This tray closes the underside of a spray drone's body against splashes and carries the canopy's rim. From the centre of the frame plate's underside, it meets an eight-sided canopy rim, 289 mm across flats with corners cut by 44 mm, 11 mm higher with a 1 mm seal between; six M3 screws sit at (±68, ±144.5) and (±144.5, 0). The plate, 270 mm across, takes M3 screws at 48 mm from the centre on both axes and at (±20, 126). Parts bolted straight to it must pass: leg sockets about 46 × 31 mm around (±127, ±73), 56 mm wide plates at both sides and at the front (-y), a 53 × 19 mm battery plug at (0, 109), a round plug with a 17 mm nut at (120, 42), and the heads of 24 clamp screws, up to 7 mm across, which sit on the four diagonals at 95 and 157 mm from the centre and 24.5 mm to either side of these points. Arms leave at the corners in seals 69.4 mm wide; 3 mm leads, each in a slit rubber grommet that fills a 6 mm notch, cross the rim at (±144.5, -16) and (±46, -144.5). It works outdoors; 300 are needed a year.

The tray is wide, shallow and lightly loaded, and 300 a year doesn't pay for an injection mould of this size. It is thermoformed from 2 mm ASA, which stands sunlight, and thins to 1.7 mm in the walls and 1.9 mm in the floor. The walls lean by 3° to leave the tool, and the floor's edge is rounded by 3.5 mm.

A 4 mm flange runs outside the wall line. The six rim screws stand on that line, so the wall steps inward round each in a flute that gives room for the nut.

Loaded parts bolted to the plate get trimmed windows, so their clamp load bypasses the plastic. Only the six M3 screws that hold the shell to the plate clamp its floor. The plate or the bolted part covers each window, and the chinks left over drain the shell. Clamp screws get 10 mm holes. Four 6 mm notches in the rim let leads be laid in with their plugs on.

CAD program (CadQuery, mm):

```python
"""Lower shell. The centre of the frame plate's underside lies at (0, 0, 445)."""

from math import cos, radians, sin, sqrt, tan
import cadquery as cq

ARM_Z = 472
ARM_ANGLES = (225, 315, 45, 135)  # front left, front right, rear right, rear left
CLEAR = {3: 3.4, 4: 4.5, 5: 5.5}
PLATE_T = 3
FRAME_GAP = 48
PLATE_Z = ARM_Z - FRAME_GAP / 2 - PLATE_T  # underside of the lower plate
SEAT_RS = (95, 157)
SEAT_BOLT_Y = 24.5
STANDOFF_OUT = 126
STANDOFF_SIDE = 20
BOARD_HOLE_R = 48
INLET_Y = 109
INLET_L = 16
INLET_SCREW_X = 22
SPRAY_AT = (120, 42)
RIM_Z = 456
RIM_HALF, RIM_CORNER, FLANGE_HALF, SHELL_DRAFT = 144.5, 44, 148.5, 3
TRAY_WALL = 1.7
TRAY_FLOOR = 1.9
FLUTE_R, FLUTE_X, FLUTE_OUT = 6, 68, 1
ARCH_R = 35
CORNER_R = (2 * RIM_HALF - RIM_CORNER) / sqrt(2)
COLLAR_T = 6
RIM_SEAL_SQUEEZED = 1
TRAY_RIM = RIM_Z - RIM_SEAL_SQUEEZED
LEAD_NOTCH, GPS_LEAD_Y, CAMERA_LEAD_X = 6, -16, 46  # the leads are laid into notches in the lower shell's rim
LEAD_Z = TRAY_RIM - LEAD_NOTCH / 2
WING_W = 56
BRACKET_W = 56
LEG_Y = 73


def polar(radius, angle, across=0):
    a = radians(angle)
    return (radius * cos(a) - across * sin(a), radius * sin(a) + across * cos(a))


def corners(x, y):
    return [(x, y), (-x, y), (-x, -y), (x, -y)]


SEAT_BOLTS = [polar(r, a, s * SEAT_BOLT_Y) for a in ARM_ANGLES for r in SEAT_RS for s in (-1, 1)]
ROOT_LOCATORS = [polar(r, a) for a in ARM_ANGLES for r in SEAT_RS]
STANDOFFS = [polar(STANDOFF_OUT, a, s * STANDOFF_SIDE) for a in (0, 180, 270, 90) for s in (-1, 1)]
BOARD_POSTS = [polar(BOARD_HOLE_R, a) for a in (0, 90, 180, 270)]
RIM_BOLTS = corners(FLUTE_X, RIM_HALF) + [(RIM_HALF, 0), (-RIM_HALF, 0)]


def level(z):
    return cq.Workplane("XY", origin=(0, 0, z))


def rods(points, d, z, length):
    return level(z).pushPoints(points).circle(d / 2).extrude(length)


def octagon(half, corner):
    a = half - corner
    return [(-a, -half), (a, -half), (half, -a), (half, a), (a, half), (-a, half), (-half, a), (-half, -a)]


def shell_outline(z, inset, lean):
    """The eight-sided plan of a shell's wall at height z; lean is 1 for the canopy and -1 for the lower shell."""
    back = inset + lean * (z - RIM_Z) * tan(radians(SHELL_DRAFT))
    return RIM_HALF - back, RIM_CORNER - back * (2 - sqrt(2))


def flutes(inset, lean, height):
    slope = tan(radians(SHELL_DRAFT)) / 2
    cones = []
    for x, y in RIM_BOLTS:
        out = cq.Vector(0, y / RIM_HALF, 0) if abs(y) == RIM_HALF else cq.Vector(x / RIM_HALF, 0, 0)
        cones.append(cq.Solid.makeCone(
            FLUTE_R + inset,
            FLUTE_R + inset + height * slope,
            height,
            cq.Vector(x, y, RIM_Z - 5 * lean) + out * FLUTE_OUT,
            cq.Vector(0, 0, lean) - out * slope,
        ))
    return cones


def tray_form(inset):
    floor = PLATE_Z if inset else PLATE_Z - TRAY_FLOOR
    outlines = [
        cq.Wire.makePolygon([cq.Vector(x, y, z) for x, y in octagon(*shell_outline(z, inset, -1))], close=True)
        for z in (floor, RIM_Z + 1 + inset)
    ]
    form = cq.Workplane(obj=cq.Solid.makeLoft(outlines, True)).edges("<Z").fillet(3.5 - inset)
    for flute in flutes(inset, -1, 25):
        form = form.cut(flute)
    # every edge of the flutes but those at the rim
    return form.faces("%CONE").edges("not >Z").fillet(2.5 - inset)


TRAY_WINDOWS = ([((x, y), 50, 32) for x, y in corners(127, LEG_Y)] + [((s * 124, 0), 54, WING_W + 1) for s in (-1, 1)]
                + [((0, -134), BRACKET_W + 1, 34), ((0, INLET_Y), 2 * INLET_SCREW_X + 11, INLET_L + 5), ((117, SPRAY_AT[1]), 30, 44)])
TRAY_WINDOW_R, TRAY_WINDOW_TOP, BOLT_WINDOW = 3, PLATE_Z + 0.3, 10  # the plate covers each window, or what is bolted there fills it; the chinks drain the shell
TRAY_SCREW_HOLES, TRAY_CORNER_R = BOARD_POSTS + STANDOFFS[6:], CORNER_R - COLLAR_T + 29.5

# tray with its flange, cut off level at the rim and hollowed
flange = level(TRAY_RIM - TRAY_WALL).box(2 * FLANGE_HALF, 2 * FLANGE_HALF, TRAY_WALL, centered=(True, True, False))
above_rim = level(TRAY_RIM).box(400, 400, 20, centered=(True, True, False))
shell = tray_form(0).union(flange).cut(above_rim).cut(tray_form(TRAY_WALL))

# openings for the arms at the corners
arm_openings = (
    level(PLATE_Z - 5)
    .polarArray(TRAY_CORNER_R, 45, 360, 4)
    .rect(60, 2 * ARCH_R + 1)
    .extrude(30)
    .edges("|Z")
    .fillet(TRAY_WINDOW_R)
)
shell = shell.cut(arm_openings)

# windows in the floor
windows = rods(SEAT_BOLTS + ROOT_LOCATORS, BOLT_WINDOW, TRAY_WINDOW_TOP, -6)
for (x, y), length, width in TRAY_WINDOWS:
    windows = windows.union(
        level(TRAY_WINDOW_TOP).center(x, y).rect(length, width).extrude(-6).edges("|Z").fillet(TRAY_WINDOW_R)
    )
shell = shell.cut(windows)

# screw holes
shell = shell.cut(rods(RIM_BOLTS, CLEAR[3], TRAY_RIM - TRAY_WALL, TRAY_WALL))
shell = shell.cut(rods(TRAY_SCREW_HOLES, CLEAR[3], PLATE_Z - 5, 6))

# notches for the leads
gps_notches = (
    level(LEAD_Z)
    .pushPoints([(RIM_HALF, GPS_LEAD_Y), (-RIM_HALF, GPS_LEAD_Y)])
    .box(2 * LEAD_NOTCH, LEAD_NOTCH, LEAD_NOTCH)
)
camera_notches = (
    level(LEAD_Z)
    .pushPoints([(CAMERA_LEAD_X, -RIM_HALF), (-CAMERA_LEAD_X, -RIM_HALF)])
    .box(LEAD_NOTCH, 2 * LEAD_NOTCH, LEAD_NOTCH)
)
shell = shell.cut(gps_notches).cut(camera_notches)

result = cq.Workplane(obj=max(shell.solids().vals(), key=lambda s: s.Volume()))
```
